The side brush of our cleaning robot has a soft TPE hub that users pull off and push back on by hand. Soft rubber alone would round out on the shaft, so it needs a rigid core, with the hub moulded round it.

Depths count down from the shaft's shoulder. The shaft is 4.0 mm square down to 4.6 mm, then has a neck 3.2 mm square down to 6.0 mm, and ends in a 4 mm square tip that tapers off at 7.5 mm. The hub itself snaps into the neck, so leave soft material there. The hub's boss is 12 mm across and runs from 1.5 to 10.2 mm.

The brush turns at 150 rpm with 0.03 N m, and 0.12 N m when it jams. Floors may be wet. 200,000 a year.

The core has two jobs: take the torque from the square, and leave the neck to the rubber. So it is a short sleeve round the upper square only, with four fins that hang below it.

PP is rigid enough, ignores water and bonds well with common TPEs. It is moulded first and then laid in the hub's mould.

The sleeve is 7.6 mm across and 4.6 mm long. Its square hole is 4.15 mm at the mouth, narrows slightly, and has a chamfer to find the shaft. The fins stand at the middle of the flats, where the wall is thickest. They are 1.6 mm wide and reach 5 mm from the axis, so the 12 mm boss still covers them by 1 mm. Below the sleeve they start 2.9 mm out, which leaves 0.9 mm of rubber beside the tip.

In a jam they press on the rubber with 0.12 / 0.004 = 30 N over about 40 mm², or 0.75 MPa.

The part in build123d (millimetres):

```python
"""Brush core. z counts up from the floor; the shaft's shoulder is at z = 16."""

from build123d import *

DRAFT = 1
STEEP = 0.6
BRUSH_SQUARE = 4
Z_NECK = (10, 11.4)
CORE_D = 7.6
CORE_FIN = (5, 1.6)
Z_CORE = (7.5, 13, 16)


def outline(*corners, r=0):
    face = Face(Wire.make_polygon(corners))
    return face.fillet_2d(r, face.vertices()) if r else face


def rect(x0, x1, y0, y1, r=0):
    return outline((x0, y0), (x1, y0), (x1, y1), (x0, y1), r=r)


def plate(w, h, x=0, y=0, r=0):
    return rect(x - w / 2, x + w / 2, y - h / 2, y + h / 2, r)


def disc(d, x=0, y=0):
    return Face(Wire.make_circle(d / 2, Plane((x, y, 0))))


def drafted(face, z0, z1, draft=DRAFT, on=Plane.XY):
    """A prism that has the sketch's size at z0 and narrows toward z1."""
    solid = Solid.extrude(Pos(0, 0, z0) * face, (0, 0, z1 - z0))
    if draft:
        sides = [f for f in solid.faces() if abs(f.normal_at().Z) < 0.5]
        solid = solid.draft(sides, Plane((0, 0, z0), z_dir=(0, 0, z1 - z0)), draft)
    return on.location * solid


def pad(faces, z0, z1, draft=DRAFT, on=Plane.XY, mode=Mode.ADD):
    add([drafted(f, z0, z1, draft, on) for f in (faces if isinstance(faces, list) else [faces])], mode=mode)


def pocket(faces, z0, z1, draft=DRAFT, on=Plane.XY):
    pad(faces, z0, z1, draft, on, Mode.SUBTRACT)


(reach, wide), (foot, fin_top, top) = CORE_FIN, Z_CORE
with BuildPart() as core:
    pad(disc(CORE_D), Z_NECK[1], top, STEEP)
    fins = [Rot(0, 0, 90 * k) * rect(CORE_D / 2 - 0.9, reach, -wide / 2, wide / 2) for k in range(4)]
    for end in (foot, fin_top):
        pad(fins, Z_NECK[1], end, STEEP)
    pocket(plate(BRUSH_SQUARE + 0.15, BRUSH_SQUARE + 0.15), top, Z_NECK[1], 0.5)
    pocket(plate(BRUSH_SQUARE + 0.7, BRUSH_SQUARE + 0.7), top, top - 0.4, 45)

result = core.part
```
